Inside an instrument's plastic tub, this base is loaded first, then lifted in and fixed to six M4 inserts at (-132, -140), (108, -186), (-30, 190), (-132, 55), (150, 100) and (5, -70), in mm right and rearward of the tub's middle. It carries three M5 pillars at (-133, -118), (132, -185) and (-5, 185) with at most 9.4 kg of optics on them, a 1.9 kg lamp supply at (-67, -30) with M3 threads at ±45, ±75 from there, a 0.23 kg supply at (45, 5) with threads at 0, ±27.5, and a main board at (87, 162) with holes at ±60 and at -40 and 34. The tub's screw wells, 17 mm across, stand at (±159, -192) and (±168, 198). On the tub's left wall the mains inlet, lamp switch and fuse holder, about 95 to 170 mm rearward of the middle, reach in to x = -160, and their wires need room beyond that; the mains earth is joined here, the inside is dry, and 1,000 a year are needed.

Both supplies and the main board bolt to one plane, so a laser-cut sheet with two bends does the job. Galvanised steel, 1.5 mm thick, conducts the earth and needs no further coating in a dry housing.

The optics' weight hardly bends the sheet, because each pillar stands within 26 mm of a screw into the tub. The harder moment is lifting the loaded chassis in. Both long sides are therefore turned up to 14 mm. The upright part of one flange has 1.5 x 12.5³ / 12 = 244 mm⁴, nearly three times the 313 x 1.5³ / 12 = 88 mm⁴ of the whole flat sheet.

Three corners are stepped back to pass the tub's screw wells. The rear left one is cut back to x = -125 from y = 72 on, which leaves 35 mm for the wires behind the mains parts. Holes for the tub's screws are 4.8 mm, which allows for the moulding's tolerance over 400 mm. The board's holes are 4.2 mm, for pressed-in standoffs that keep its solder side off the steel, and two 4 mm holes take earth studs.

The part in OpenSCAD (millimetres):

```openscad
// Chassis.

$fn = 96;

CHASSIS_T = 1.5;
CHASSIS_SCREWS = [[-132, -140], [108, -186], [-30, 190], [-132, 55], [150, 100], [5, -70]];
PILLARS = [[-133, -118], [132, -185], [-5, 185]];
BALLAST = [-67, -30];
BALLAST_SCREWS = [for (x = [-45, 45], y = [-75, 75]) [x, y]];
SUPPLY = [45, 5];
SUPPLY_SCREWS = [[0, -27.5], [0, 27.5]];
MAIN = [87, 162];
MAIN_SCREWS = [for (x = [-60, 60], y = [-40, 34]) [x, y]];
EARTH = [-104, 141];
BOND = [-95, 187];

t = CHASSIS_T;
eps = 0.1;
step = 360 / $fn;

function shifted(points, by) = [for (p = points) p + by];

function xy(p) = [p.x, p.y];
function unit(v) = v / norm(v);

// The arc that rounds the right angle at p, from the side of a to the side of b.
function rounded(a, p, b, r) =
    let (u = unit(a - p), v = unit(b - p), centre = p + r * (u + v))
    [for (s = [0 : step : 90]) centre - r * (v * cos(s) + u * sin(s))];

// A polygon through [x, y] or, with a rounded corner, [x, y, radius].
module outline(points) {
    n = len(points);
    polygon([
        for (i = [0 : n - 1])
            let (p = points[i])
            each len(p) == 3
                ? rounded(xy(points[(i + n - 1) % n]), xy(p), xy(points[(i + 1) % n]), p[2])
                : [p]
    ]);
}

module prism(points, z0, z1) {
    translate([0, 0, z0])
        linear_extrude(height = z1 - z0)
            outline(points);
}

// Cutters of d from z0 to z1, with eps beyond both faces.
module hole(d, z0, z1, at) {
    for (p = at)
        translate([p.x, p.y, z0 - eps])
            cylinder(d = d, h = z1 - z0 + 2 * eps);
}

// A bend of inner radius t and a plain wall, height from the sheet's top face.
module flange(x, y, turn, width, t, height) {
    lap = 1; // into the sheet
    translate([x, y, 0])
        rotate(turn)
            rotate([90, 0, 90])
                linear_extrude(height = width, center = true)
                    polygon(concat(
                        [[-lap, 0], [-lap, -t]],
                        [for (a = [-90 : step : 0]) [2 * t * cos(a), t + 2 * t * sin(a)]],
                        [[2 * t, height], [t, height]],
                        [for (a = [0 : step : 90]) [t * cos(a), t - t * sin(a)]]
                    ));
}

difference() {
    union() {
        prism([
            [-138, -197, 3], [146, -197, 3], [146, -176, 2], [167, -176],
            [167, 176], [154, 176, 2], [154, 203, 3], [-125, 203, 3],
            [-125, 72, 2], [-146, 72], [-146, -176], [-138, -176, 2]
        ], -t, 0);
        flange(167, 0, -90, 352, t, 14);
        flange(-146, -52, 90, 248, t, 14);
    }
    hole(4.8, -t, 0, CHASSIS_SCREWS);
    hole(5.5, -t, 0, PILLARS);
    hole(3.4, -t, 0, concat(shifted(BALLAST_SCREWS, BALLAST), shifted(SUPPLY_SCREWS, SUPPLY)));
    hole(4.2, -t, 0, shifted(MAIN_SCREWS, MAIN));
    hole(4, -t, 0, [EARTH, BOND]);
}
```
